- Upright partition in a pellet grill, between the drive and wiring in front and the hot chamber behind.
- Datum: centreline x, front face y (rearward positive), underside of the grill's head z.
- Side walls at x ±316.3; floor top at z 1.2.
- The shut hood's front edge rests at z 303, from y 6 to 16, with about 35 N.
- A 50 mm feed tube passes through at x 0, rising rearwards at 37°; its axis crosses the sheet at z 179.4.
- Fan in front: 120 mm square, 115 bore, M4 screws at 105 pitch, centred at x 205, z 114.
- Air duct behind: x -75 to 270, z 48 to 293; 3.4 mm flange holes at x -84 and 279, z 75 and 215.
- Two lead pairs pass at x 0: one into the duct at z 68, one below it at z 28. Each needs a 12 mm grommet hole.
- A rain tray lies against the front from z 253 up.
- 2,000 a year.

This sheet carries the fan, seals round the feed tube and takes the hood's front edge. I fold it from 1.2 mm 430 stainless after laser cutting, so every opening comes from one set-up.

The top turns rearward into a 19 mm ledge at z 303, deep enough for the hood's 10 mm edge. The foot turns rearward too, for spot welds to the floor. The side flanges turn forward, are 20 mm wide and stop at z 250, just below the rain tray.

A round tube crossing an upright sheet at 37° needs a tall opening. It is an ellipse about 50 x 64 mm, leaving 0.2 mm round the tube so that little fan air leaks forward. The four fan holes are 5.4 mm, for self-clinching M4 nuts: the fan can then be changed from the front, with no one holding nuts inside the duct.

The part in OpenSCAD (millimetres):

```openscad
// Bulkhead.

$fn = 96;

T = 1.2;
BEND = 2 * T;  // outside radius of a plain bend
LAP = 20;  // flanges for spot welds and rivets
RIVET_HOLE = 3.4;
WIDTH = 635;
OUT = WIDTH / 2;
IN = OUT - T;
FLAT = IN - BEND;
BULKHEAD_Y = 124;
LEDGE_Z = 303;
AIR_X = [-75, 270];
AIR_RIVETS = [for (x = [AIR_X[0] - 9, AIR_X[1] + 9], z = [75, 215]) [x, z]];
FAN_X = 205;
FAN_Z = 114;
FAN_BORE = 115;
FAN_PITCH = 105;
GROMMETS = [[0, 68], [0, 28]];
GROMMET_HOLE = 12;
FEED_AT = [0, -6, 81];
FEED_ANGLE = 37;
TUBE = 50;
TRAY_Z = 260;
eps = 0.1;

// points of an arc about c, from angle a to angle b
function arc(c, r, a, b, n = $fn / 4) =
    [for (i = [0:n]) let (t = a + (b - a) * i / n) c + r * [cos(t), sin(t)]];

// The opening for the feed tube in an upright sheet whose front is at y, as a sketch of x and z.
//
// Here and in FEED_AT, y counts from the front of the grill's cart, 124 mm ahead of the bulkhead's front face.
module tube_hole(y, gap = 0.2) {
    rise = tan(FEED_ANGLE);
    r = TUBE / 2 + gap;
    translate([0, FEED_AT[2] + (y + T / 2 - FEED_AT[1]) * rise])
        scale([1, (r / cos(FEED_ANGLE) + T / 2 * rise) / r])
            circle(r, $fn = 192);
}

// upright sheet with the ledge on top and the foot below
module wall() {
    top = [BEND, LEDGE_Z - BEND];
    bottom = [BEND, T + BEND];
    rotate([90, 0, 90])
        linear_extrude(2 * FLAT, center = true)
            polygon(concat(
                [[LAP - 1, LEDGE_Z]],
                arc(top, BEND, 90, 180),
                arc(bottom, BEND, 180, 270),
                [[LAP, T], [LAP, 2 * T]],
                arc(bottom, BEND - T, 270, 180),
                arc(top, BEND - T, 180, 90),
                [[LAP - 1, LEDGE_Z - T]]
            ));
}

// side flanges, bent toward the front
module flange() {
    bend = [FLAT, T - BEND];
    translate([0, 0, LAP + 4])
        linear_extrude(TRAY_Z - 10 - (LAP + 4))
            polygon(concat(
                [[IN - 4 * T, T]],
                arc(bend, BEND, 90, 0),
                [[IN, T - LAP], [IN - T, T - LAP]],
                arc(bend, BEND - T, 0, 90),
                [[IN - 4 * T, 0]]
            ));
}

// openings for the tube, fan, grommets and air duct
module holes() {
    translate([0, T + eps, 0])
        rotate([90, 0, 0])
            linear_extrude(T + 2 * eps) {
                tube_hole(BULKHEAD_Y);
                translate([FAN_X, FAN_Z]) {
                    circle(d = FAN_BORE, $fn = 192);
                    for (x = [-1, 1], z = [-1, 1])
                        translate([x, z] * FAN_PITCH / 2)
                            circle(d = 5.4);
                }
                for (p = GROMMETS)
                    translate(p)
                        circle(d = GROMMET_HOLE);
                for (p = AIR_RIVETS)
                    translate(p)
                        circle(d = RIVET_HOLE);
            }
}

difference() {
    union() {
        wall();
        flange();
        mirror([1, 0, 0])
            flange();
    }
    holes();
}
```
